Each end of a servo motor's stator needs a piece that keeps twelve machine-wound coils off the iron, which makes 120,000 a year at two a motor. Measured from the stack's end face and centre, the teeth are 6 mm wide, the slots between them run from 21.75 to 32.3 mm radius with 0.25 mm films standing out 2 mm, and each coil lays 30 turns of 0.85 mm wire, four layers deep, between radii 22.3 and 31.5; at one end the wire finishes on two pins per tooth, 1.0 x 6.5 mm with barbed feet, 32.85 mm out and 1.7 mm either side of the tooth's centreline, tips at 8.6 mm, and a ring-shaped board rests at 6.7 mm, in a housing bore at least 72 mm across. The room at the other end is 69.9 mm across and 7 mm deep, with a 4.2 mm round groove at 34.1 mm radius, in line with one tooth, that must set the stator's angle; windings reach 115 °C and the pins are soldered.

One moulding serves both ends, so one tool is enough; the pin holes simply stay empty at the groove's end. Glass-filled PBT insulates and stands both the winding's heat and brief soldering.

A 2 mm floor covers the teeth and fits between the films, which centre it. On each arm a saddle rises 0.7 mm above the films, with 1 mm edge radii, so the wire's enamel bends over no sharp edge. Walls 5.1 mm high stop the coil at both ends up to its third layer. The fourth lies above them, from 5.1 to 6.0 mm, and is held only by the grooves between the third layer's turns.

The outer wall is 3 mm thick and takes the pins in holes 3 mm deep and 0.99 mm wide, a light press fit; the pins' barbs hold them where a hole comes out wider. Twelve narrow seats at the slots carry the board at 6.7 mm, about 0.7 mm clear of the coils.

The outside is 69 mm. A 3.8 mm round key at 34 mm radius runs in the housing's groove. It reaches 35.9 mm out, so at the pinned end, where it has no work, it clears the 72 mm bore by 0.1 mm.

CAD program (build123d, mm):

```python
"""End insulator. An arm covers the end of each tooth; its outer wall holds the two pins that the wire is wrapped on."""

from math import cos, radians, tan
from build123d import *

SLOTS = 12
HALF_PITCH = 180 / SLOTS
TOOTH_W = 6
SLOT_TOP, SLOT_FLOOR, SLOT_MOUTH, SLOT_R = 21.75, 32.3, 2.4, 0.4
LINER_T = 0.25
INSULATOR_D, INSULATOR_BORE, INSULATOR_T, INSULATOR_DRAFT = 69, 42, 2, 0.6
SADDLE_H, WIRE_BEND_R = 0.7, 1  # a rounded saddle on each arm stands above the cuffs, so that the wire's enamel meets no edge
COIL_START, COIL_END, COIL_WALL_H = 22.3, 31.5, 5.1
BOARD_SEAT, BOARD_SEAT_R, BOARD_SEAT_H = (1.6, 3), 33.5, 6.7
STATOR_KEY_D, STATOR_KEY_R = 3.8, 34  # runs in a flute of the housing and clocks the stator
PIN_D = 1
PIN_FIT = 0.01
PIN_DEPTH = 3
PIN_R = 32.85
PIN_PITCH = 3.4


def slope(angle):
    return tan(radians(angle))


def slot_side(x, inset=0):
    """Half the width of a slot that lies along x."""
    return x * slope(HALF_PITCH) - (TOOTH_W / 2 + inset) / cos(radians(HALF_PITCH))


def slot_corners(inset=0):
    top, floor = SLOT_TOP + inset, SLOT_FLOOR - inset
    return [(top, -slot_side(top, inset)), (floor, -slot_side(floor, inset)), (floor, slot_side(floor, inset)), (top, slot_side(top, inset))]


def slotted_ring(outside, bore, mouth):
    with BuildSketch() as slot:
        Polygon(*slot_corners(), align=None)
        fillet(slot.vertices().filter_by(lambda v: abs(v.Y) > mouth / 2), SLOT_R)
        with Locations((SLOT_TOP, 0)):
            Rectangle(SLOT_TOP - bore / 2 + 1, mouth, align=(Align.MAX, Align.CENTER))
    with BuildSketch() as sketch:
        Circle(outside / 2)
        Circle(bore / 2, mode=Mode.SUBTRACT)
        with PolarLocations(0, SLOTS, HALF_PITCH):
            add(slot.sketch, mode=Mode.SUBTRACT)
    return sketch.sketch


TOOTH_ANGLES = [k * 360 / SLOTS for k in range(SLOTS)]
TOOTH_PINS = [(PIN_R, PIN_PITCH / 2), (PIN_R, -PIN_PITCH / 2)]  # start and end of the wire
COIL_PINS = [[tuple(Vector(pin).rotate(Axis.Z, a))[:2] for pin in TOOTH_PINS] for a in TOOTH_ANGLES]
PINS = [pin for pair in COIL_PINS for pin in pair]
BARREL_W = TOOTH_W + 2 * LINER_T


def insulator_walls():
    """What stands on the insulator's floor: a wall at each end of each coil and the board's seats. The key is at the floor's edge, as thick as the floor."""
    rise = COIL_WALL_H - INSULATOR_T
    with BuildPart() as walls:
        with BuildSketch(Plane.XY.offset(INSULATOR_T)):
            with PolarLocations(INSULATOR_D / 4, SLOTS):
                Rectangle(INSULATOR_D / 2 + 1, TOOTH_W)
            Circle(INSULATOR_D / 2, mode=Mode.INTERSECT)
            Circle(INSULATOR_BORE / 2, mode=Mode.SUBTRACT)
            with PolarLocations((COIL_START + COIL_END) / 2, SLOTS):
                Rectangle(COIL_END - COIL_START, TOOTH_W + 1, mode=Mode.SUBTRACT)
        extrude(amount=rise)
        with BuildSketch(Plane.XY.offset(INSULATOR_T)):
            with PolarLocations(BOARD_SEAT_R, SLOTS, HALF_PITCH):
                Rectangle(*BOARD_SEAT)
        extrude(amount=BOARD_SEAT_H - INSULATOR_T, taper=INSULATOR_DRAFT)
        with Locations((STATOR_KEY_R, 0)):
            Cylinder(STATOR_KEY_D / 2, INSULATOR_T, align=(Align.CENTER, Align.CENTER, Align.MIN))
    return walls.part


def wire_saddle():
    """The crown of an arm. Its rounded edges run out on the faces of the liners beside it."""
    height = INSULATOR_T + SADDLE_H
    with BuildPart() as saddle:
        with BuildSketch(Plane.YZ.offset(COIL_START)):
            RectangleRounded(BARREL_W, height, WIRE_BEND_R, align=(Align.CENTER, Align.MIN))
            Rectangle(TOOTH_W, height, align=(Align.CENTER, Align.MIN), mode=Mode.INTERSECT)
        extrude(amount=COIL_END - COIL_START)
    return saddle.part


with BuildPart() as insulator:
    with BuildSketch():
        with PolarLocations(INSULATOR_D / 4, SLOTS):
            Rectangle(INSULATOR_D / 2, TOOTH_W)
        Circle(SLOT_FLOOR, mode=Mode.INTERSECT)
        add(slotted_ring(INSULATOR_D, 2 * COIL_END, SLOT_MOUTH))
        Circle(INSULATOR_BORE / 2, mode=Mode.SUBTRACT)
    extrude(amount=INSULATOR_T)
    add(insulator_walls())
    with PolarLocations(0, SLOTS):
        add(wire_saddle())
    with Locations([(x, y, COIL_WALL_H) for x, y in PINS]):
        Hole((PIN_D - PIN_FIT) / 2, PIN_DEPTH)

result = insulator.part
```
